Please lay out the floor of a robot's lift-off tank cabin, 2,000 a year. Origin: robot's axis, on top of the chassis plate; front −y; mm.

- Tank: feet at (±112, 8) and (±88, −88), z 22; 140 N of liquid.
- Outer barrel: inside half width 205.5; stands on our edge at z 18.
- Dowels, 7 mm spigots: (±88, 132), (±70, −135).
- Two latches grip the plate's edges at x ±172, with 5 travel.
- Connector, 40 × 14: (0, 60), screws 26 either side, z 11.
- Chassis screw heads, 10 wide, 6 high: (±114, ±110).
- Circuit board: holes 110 × 80 about (0, 125), z 13. Its hood: 148 × 104 about (0, 113), z 9.
- Pumps: (±112, 96), screws 24 either side, z 13.
- Air: 18 m³/h at (0, 120).
- Leaks, and a 16 mm overflow hose, drain into tubes of 17 mm bore at (±160, 117), tops at z −5.

Everything in the cabin stands on this piece, and every leak must land on it, so it is a tray: a 3 mm ABS plate with an 18 mm rim. The rim also carries the barrel. Moulding gives all the seats in one shot.

The tank stands on four towers, each with a cup for its foot. They are hollow, with walls of about 2.7 mm, because solid ones would sink and warp.

Kerbs 5 mm high guard the connector and the air inlet. They stop what runs along the floor, not what drips from above, so the hood roofs both. It doesn't reach the chassis screw heads, and the rear pair lies under the pumps: through open holes, a leaking pump would drip onto the chassis plate, kerbs or not. So all four heads sit under closed caps, cored 14 mm wide from below. Their 2 mm roofs have the underside at z 7, 1 mm above the heads, and the top at z 9, 4 mm below the pumps' seats. The 8 mm stiffening ribs stop 6 mm short of the middle on each side, so leaks can pass. Two spouts, 14 mm outside, reach 4 mm into the drain tubes. One has a socket above it for the overflow hose's tail.

Ten slots of 4 × 40 mm give 15.7 cm² for air, or 3.2 m/s at 18 m³/h.

CAD program (CadQuery, mm):

```python
"""Cabin floor. Here z counts from the ground: the top of the chassis plate, the brief's zero, is at z 203."""

import math
import cadquery as cq

SIDE_BACK = 95
CORNER_AT = 46
SIDE_ANGLE = math.degrees(math.atan2(CORNER_AT, SIDE_BACK + CORNER_AT))
CORNER_LESS = math.hypot(SIDE_BACK + CORNER_AT, CORNER_AT) - SIDE_BACK
DRAFT = 1
SLOPE = math.tan(math.radians(DRAFT))
COVE = 1.5
CLEAR = {3: 3.4, 4: 4.5, 5: 5.5, 6: 6.6, 8: 8.4, 10: 10.5, 2.9: 3.3, 3.5: 4, 4.2: 4.8}
PILOT = {2.9: 2.3, 3.5: 2.8, 4.2: 3.3}
BOSS = {2.9: 6, 3.5: 7.2, 4.2: 8.6}
DRAIN_HALF = 188
DRAIN_FACINGS = (32, 148)
PLATE_T = 3
TOP_PLATE_Z, TOP_PLATE_HALF = 200, 172
CABIN_Z = TOP_PLATE_Z + PLATE_T
DOCK_Y, DOCK_W, DOCK_D, DOCK_SCREW_X = 60, 40, 14, 26
DOWELS = [(s * x, y) for s in (1, -1) for x, y in ((88, 132), (70, -135))]  # the rear pair stands wider, so the cabin seats one way round only
DOWEL_SPIGOT_D = 7
CASTOR_X = 85
CASTOR_Y = 128
BRACKET_TURN = 58
PILLAR_OFF = 34
FLOOR_T, FLOOR_HALF, FLOOR_RIM_H = 3, 204.9, 18
FLOOR_TOP_Z = CABIN_Z + FLOOR_T
TANK_FEET = [(s * x, y) for s in (1, -1) for x, y in ((112, 8), (88, -88))]
TOWER_TOP_Z = 225
INLET_Y, INLET_L, INLET_W, INLET_PITCH, INLET_COUNT = 120, 40, 4, 8, 10
KERB_T, KERB_H = 1.8, 5
CAP_BORE, CAP_ROOF_Z, CAP_ROOF_T = 14, CABIN_Z + 7, 2  # the roof's underside is 1 above the chassis screw heads
SPILL_D, SPILL_BORE, SPILL_Z, SPILL_SOCKET_L, LIMBER = 14, 11, 194, 10, 12  # the floor is a tray; its two spouts end inside the drain tubes
LATCH_IN = 156
LATCH_W = 16
LATCH_H = 7.8
LATCH_T = 3
LATCH_BITE = 4
LATCH_TRAVEL = 5
LATCH_PLAY = 0.3
LATCH_SEAT_X = 198
LATCH_SCREW_X = 176
LATCH_SCREW_Y = 15
LATCH_COVER_Z = FLOOR_TOP_Z + LATCH_H + LATCH_PLAY
LATCH_SPRING_D = 7
PLUG_FLANGE_Z = 214
MIST_Y = 125
MIST_HOLES = (110, 80)
MIST_Z = 216
HOOD_Y = 113
HOOD_Z = 212
HOOD_HOLES = (104, 148)
PUMP_X = 112
PUMP_Y = 96
PUMP_Z = 216
PUMP_EAR = 24
OVERFLOW_PORT_D = 16
SIDES = (1, -1)


def spot(half, facing):
    """The point of an outline's corner arc that faces that way, on the +y side."""
    angle = math.radians(facing)
    radius = half - CORNER_LESS
    return (math.copysign(CORNER_AT, math.cos(angle)) + radius * math.cos(angle), CORNER_AT + radius * math.sin(angle))


def grid(pitches, x=0, y=0):
    return [(x + i * pitches[0] / 2, y + k * pitches[1] / 2) for i in SIDES for k in SIDES]


def tray_sector(inner, arc):
    """The tray's section revolved through one arc of the plan, whose centre lies at half = inner."""
    wall_x = FLOOR_HALF - 2.9 - inner
    lean = math.atan2(0.3, rim_z - FLOOR_TOP_Z)
    setback = COVE / math.tan(math.pi / 4 + lean / 2)
    return (
        cq.Workplane("XZ")
        .moveTo(0, CABIN_Z)
        .lineTo(FLOOR_HALF - inner, CABIN_Z)
        .lineTo(FLOOR_HALF - 0.35 - inner, rim_z)
        .lineTo(FLOOR_HALF - 2.6 - inner, rim_z)
        .lineTo(wall_x + setback * math.sin(lean), FLOOR_TOP_Z + setback * math.cos(lean))
        .tangentArcPoint((wall_x - setback, FLOOR_TOP_Z), relative=False)
        .lineTo(0, FLOOR_TOP_Z)
        .close()
        .revolve(arc, (0, 0, 0), (0, 1, 0))
    )


def boss(places, d, root, tip, draft=DRAFT):
    """Round bosses or core pins along z, d across at the tip, with draft toward the root."""
    high = abs(tip - root)
    cone = cq.Solid.makeCone(d / 2 + high * math.tan(math.radians(draft)), d / 2, high, cq.Vector(0, 0, root), cq.Vector(0, 0, tip - root))
    return cq.Workplane("XY").pushPoints(places).eachpoint(lambda place: cone.moved(place))


def bore(places, d, z0, z1):
    """Plain cylinders between two heights."""
    return cq.Workplane("XY", origin=(0, 0, z0)).pushPoints(places).circle(d / 2).extrude(z1 - z0)


def pilot(places, screw, wide, narrow):
    """The cored holes for thread-forming screws, with draft from the wide end."""
    return boss(places, PILOT[screw] - 0.1, wide, narrow, 0.6 * DRAFT)


def rib(a, b, t, root, tip):
    """A straight rib from a to b, t thick at its root, with half a degree of draft."""
    a, b = cq.Vector(*a, root), cq.Vector(*b, root)
    length = (b - a).Length
    high, lean = tip - root, abs(tip - root) * SLOPE / 2
    return (
        cq.Workplane(cq.Plane(origin=(a + b) * 0.5, xDir=b - a, normal=(0, 0, 1)))
        .rect(length, t)
        .workplane(offset=high)
        .rect(length - 2 * lean, t - 2 * lean)
        .loft(ruled=True)
    )


def rounded_block(y, z, length, width, radius, high, taper):
    """A drafted block with rounded corners, centred on x = 0."""
    outline = cq.Sketch().rect(length, width).vertices().fillet(radius)
    return cq.Workplane("XY", origin=(0, y, z)).placeSketch(outline).extrude(high, taper=taper)


CASTOR_PLACES = [
    cq.Location((0, 0, 0), (0, 0, 1), turn) * cq.Location((s * CASTOR_X, CASTOR_Y, 0), (0, 0, 1), s * BRACKET_TURN)
    for turn in (0, 180)
    for s in SIDES
]
PILLARS = [(place * cq.Location((0, -PILLAR_OFF, 0))).toTuple()[0][:2] for place in CASTOR_PLACES]
DOCK_SCREWS = [(s * DOCK_SCREW_X, DOCK_Y) for s in SIDES]
MIST_SCREWS = grid(MIST_HOLES, y=MIST_Y)
PUMP_SCREWS = [(s * PUMP_X + e * PUMP_EAR, PUMP_Y) for s in SIDES for e in SIDES]
LATCH_SCREWS = grid((2 * LATCH_SCREW_X, 2 * LATCH_SCREW_Y))
HOOD_SCREWS = grid(HOOD_HOLES[::-1], y=HOOD_Y)
DRAINS = [spot(DRAIN_HALF, facing) for facing in DRAIN_FACINGS]
SPILL = DRAINS[0]

rim_z, rib_z = CABIN_Z + FLOOR_RIM_H, FLOOR_TOP_Z + 8
guide_y = LATCH_W / 2 + LATCH_PLAY + 1

# the tray: a side and a corner, four times round
side = tray_sector(-SIDE_BACK, 2 * SIDE_ANGLE).rotate((0, 0, 0), (0, 0, 1), -SIDE_ANGLE).translate((-SIDE_BACK, 0, 0))
corner = tray_sector(CORNER_LESS, 90 - 2 * SIDE_ANGLE).rotate((0, 0, 0), (0, 0, 1), SIDE_ANGLE).translate((CORNER_AT, CORNER_AT, 0))
floor = side.union(corner)
for turn in (90, 180):
    floor = floor.union(floor.rotate((0, 0, 0), (0, 0, 1), turn))

for e in SIDES:  # latch guides
    for s in SIDES:
        spring_y = s * (LATCH_SPRING_D / 2 + 1.1)
        floor = floor.union(rib((e * (LATCH_IN - 2), s * guide_y), (e * (LATCH_SEAT_X + 5), s * guide_y), 2, FLOOR_TOP_Z, LATCH_COVER_Z))
        floor = floor.union(rib((e * (LATCH_SEAT_X - 8), spring_y), (e * (LATCH_SEAT_X + 1), spring_y), 1.6, FLOOR_TOP_Z, LATCH_COVER_Z))
    for x in (LATCH_IN - 1, LATCH_SEAT_X + 1):
        floor = floor.union(rib((e * x, -guide_y), (e * x, guide_y), 2, FLOOR_TOP_Z, LATCH_COVER_Z))
for y in (-160, -123, -45, 32):
    reach = math.sqrt((FLOOR_HALF - 6) ** 2 - y * y)
    for s in SIDES:  # leaks pass between the halves
        floor = floor.union(rib((s * LIMBER / 2, y), (s * reach, y), 1.8, FLOOR_TOP_Z, rib_z))

# hollow towers, each with a cup for a foot of the tank
floor = floor.union(boss(TANK_FEET, 22, FLOOR_TOP_Z, TOWER_TOP_Z, 3))
floor = (
    floor.edges("%CIRCLE")
    .filter(lambda edge: abs(edge.Center().z - FLOOR_TOP_Z) < 0.01 and edge.radius() < 20)
    .fillet(COVE)
)
floor = (
    floor.cut(boss(TANK_FEET, 17, CABIN_Z, TOWER_TOP_Z - FLOOR_T, 3))
    .union(boss(TANK_FEET, BOSS[4.2] + 4.4, TOWER_TOP_Z, TOWER_TOP_Z + 3))
    .cut(boss(TANK_FEET, BOSS[4.2] + 0.5, TOWER_TOP_Z + 3, TOWER_TOP_Z, 8))
    .cut(bore(TANK_FEET, CLEAR[4.2], CABIN_Z, TOWER_TOP_Z))
)

# kerbs keep leaks from the openings over the chassis
inlet_l, inlet_w = INLET_COUNT * INLET_PITCH + 2, INLET_L + 4
floor = (
    floor.union(rounded_block(DOCK_Y, FLOOR_TOP_Z, DOCK_W + 7, DOCK_D + 1 + 2 * KERB_T, 2 + KERB_T, KERB_H, DRAFT))
    .union(rounded_block(INLET_Y, FLOOR_TOP_Z, inlet_l + 2 * KERB_T, inlet_w + 2 * KERB_T, 3 + KERB_T, KERB_H, DRAFT))
    .cut(rounded_block(INLET_Y, FLOOR_TOP_Z, inlet_l, inlet_w, 3, KERB_H + 1, -DRAFT))
    .cut(rounded_block(DOCK_Y, CABIN_Z, DOCK_W + 1, DOCK_D + 1, 2, FLOOR_T + KERB_H + 1, -DRAFT))
)

# closed caps over the chassis screw heads: the rear pair lies under the pumps
floor = floor.union(boss(PILLARS, CAP_BORE + 2 * KERB_T, FLOOR_TOP_Z, CAP_ROOF_Z + CAP_ROOF_T))
floor = floor.cut(boss(PILLARS, CAP_BORE, CABIN_Z, CAP_ROOF_Z))

# socket for the overflow's hose tail
floor = floor.union(boss([SPILL], OVERFLOW_PORT_D + 4.6, FLOOR_TOP_Z, FLOOR_TOP_Z + SPILL_SOCKET_L))
floor = floor.cut(boss([SPILL], OVERFLOW_PORT_D + 0.1, FLOOR_TOP_Z + SPILL_SOCKET_L, FLOOR_TOP_Z))

# spouts for the overflow and for leaks
floor = (
    floor.union(boss(DRAINS, SPILL_D, CABIN_Z, SPILL_Z, DRAFT / 2))
    .cut(boss(DRAINS, SPILL_BORE, SPILL_Z, CABIN_Z, DRAFT / 2))
    .cut(bore(DRAINS, SPILL_BORE, CABIN_Z, FLOOR_TOP_Z))
)

for screw, top, places in (
    (2.9, LATCH_COVER_Z, LATCH_SCREWS),
    (2.9, PLUG_FLANGE_Z, DOCK_SCREWS),
    (2.9, MIST_Z, MIST_SCREWS),
    (2.9, HOOD_Z, HOOD_SCREWS),
    (3.5, PUMP_Z, PUMP_SCREWS),
):
    floor = floor.union(boss(places, BOSS[screw], FLOOR_TOP_Z, top)).cut(pilot(places, screw, top, CABIN_Z))

# air inlet
inlet = (
    cq.Workplane("XY", origin=(0, INLET_Y, CABIN_Z))
    .rarray(INLET_PITCH, 1, INLET_COUNT, 1)
    .slot2D(INLET_L, INLET_W, 90)
    .extrude(FLOOR_T)
)
slot_in, slot_out = TOP_PLATE_HALF - LATCH_BITE, TOP_PLATE_HALF + 2 * LATCH_PLAY + LATCH_T + LATCH_TRAVEL
latch_slots = (
    cq.Workplane("XY", origin=(0, 0, CABIN_Z))
    .rarray(slot_in + slot_out, 1, 2, 1)
    .rect(slot_out - slot_in, LATCH_W + 2 * LATCH_PLAY)
    .extrude(FLOOR_T)
)
floor = floor.cut(inlet).cut(latch_slots).cut(bore(DOWELS, DOWEL_SPIGOT_D + 0.2, CABIN_Z, FLOOR_TOP_Z))

result = floor
```
